- Pushes a lock button out through a shovel's shaft tube, and a like one out through one grip arm: 40,000 a year.
- Datum: the button's axis. The tube's bore is a dished oval, 29.3 x 19.3 mm (28.2 x 21.3 mm in the arm); the button comes out at one end of the long axis.
- The button's 4.9 mm shank passes through the spring and is upset behind it to 6 mm, by a punch from the opposite side.
- The spring must hold the button from falling out and from slipping along the bore.
- Travel: 4.7 mm in the shaft, 3 mm in the arm.
- Thumb force to release: 30 N at most, and firm enough to return with ice about.
- In the arm there are 53 mm to the grip's centre; over the last 15 mm its long sides close to about 13 mm.
- Wet, no oil.

A V of strip needs no seat of its own: one leg bears on the far wall while the other carries the button. Hard 301 stainless strip stands the wet and is stamped and formed in one tool.

The strip is 12 mm wide, to pass the 13 mm gap, and 0.8 mm thick. Its edges rest on the bore's curved end, which stops the button moving out. The legs aim at a point 54 mm away, but the bend, at 3.2 mm inside radius or four thicknesses, ends the spring about 44 mm from the button.

Long legs keep the force even, at an estimated 1.6 N per mm. Formed 11° wider than its fitted shape, the V presses with roughly 13 N at rest and 13 + 1.6 × 4.7, about 21 N, at full travel.

The near leg has a 5 mm hole for the shank. The far leg ends in a 6.6 mm fork, which lets the punch through, with rounded tips.

The part in FreeCAD (millimetres):

```python
"""Narrow spring."""

import math

import FreeCAD as App
import Part
from FreeCAD import Vector

BORE_L, BORE_W, LOBE_X = 32.2, 22.2, 9  # of the outer tube, whose wall is 1.6 in the dishes, 1.7 at the ends and 2 in the corners
LOBE_Y = 7
PLAY, INNER_WALL = 0.25, 1.2  # a side, between tubes that are cold drawn to +-0.1 on each size
INNER_BORE = PLAY + INNER_WALL  # depth under the outer tube's bore
LEAF_HOLE = 5
STRIP_W, STRIP_T, SPRING_R = 12, 0.8, 3.2
PAD_FROM, PAD_TO, TIP_R = -5.5, 9, 1
FORK_W = 6.6  # the far leg ends in a fork, which lets the staking punch through
NARROW_V = 54


def leaf_seat(depth):
    """How far from the axis the strip lies, with its edges on the end of a bore that deep inside the outer tube's."""
    bulge = (BORE_L - BORE_W) / 2 + LOBE_Y - LOBE_X
    end = 2 * math.atan(bulge / LOBE_Y)
    centre = LOBE_X - LOBE_Y / math.tan(end)  # of the arc that closes the bore's end
    return centre + math.sqrt((BORE_L / 2 - depth - centre) ** 2 - (STRIP_W / 2) ** 2)


def spring_line(depth, tip):
    """The corners of a V's middle line, as (x, z): the button's pad, the point, and the far leg's end, whose rounded tips bear opposite the button."""
    seat = leaf_seat(depth)
    return [(seat - STRIP_T / 2, PAD_FROM), (seat - STRIP_T / 2, PAD_TO), (0, tip), (STRIP_T / 2 - seat - TIP_R / 4, 0)]


def strip_side(corners, distance):
    """The corners of the line that lies distance outside a V's middle line."""
    points = [Vector(x, 0, z) for x, z in corners]
    legs = [(b - a).normalize() for a, b in zip(points, points[1:])]
    normals = [Vector(leg.z, 0, -leg.x) for leg in legs]
    return [
        p + (m + n) * (distance / (1 + m.dot(n)))
        for p, m, n in zip(points, normals[:1] + normals, normals + normals[-1:])
    ]


depth = INNER_BORE
tip = NARROW_V

*_, foot = corners = spring_line(depth, tip)
outside = strip_side(corners, STRIP_T / 2)
inside = strip_side(corners, -STRIP_T / 2)

profile = Part.Face(Part.makePolygon(outside + inside[::-1] + outside[:1]))
profile.translate(Vector(0, -STRIP_W / 2, 0))
part = profile.extrude(Vector(0, STRIP_W, 0))

# the two bends
for side, radius in ((inside, SPRING_R), (outside, SPRING_R + STRIP_T)):
    bends = [e for e in part.Edges if any((e.CenterOfMass - p).Length < 0.01 for p in side[1:3])]
    part = part.makeFillet(radius, bends)

# the button's hole in the pad
part = part.cut(Part.makeCylinder(LEAF_HOLE / 2, BORE_L, Vector(0, 0, 0), Vector(1, 0, 0)))

# the fork
normal = Vector(tip, 0, foot[0]).normalize()
fork = Part.makeCylinder(FORK_W / 2, 2 * STRIP_T, Vector(foot[0], 0, 0) - normal * STRIP_T, normal)
part = part.cut(fork)

# the strip's corners, at both ends
ends = [
    e
    for e in part.Edges
    if abs(e.Length - STRIP_T) < 0.01 and abs(e.CenterOfMass.y) > FORK_W / 2 + 1 and e.CenterOfMass.z < 1
]
result = part.makeFillet(TIP_R, ends)
Part.show(result)
```
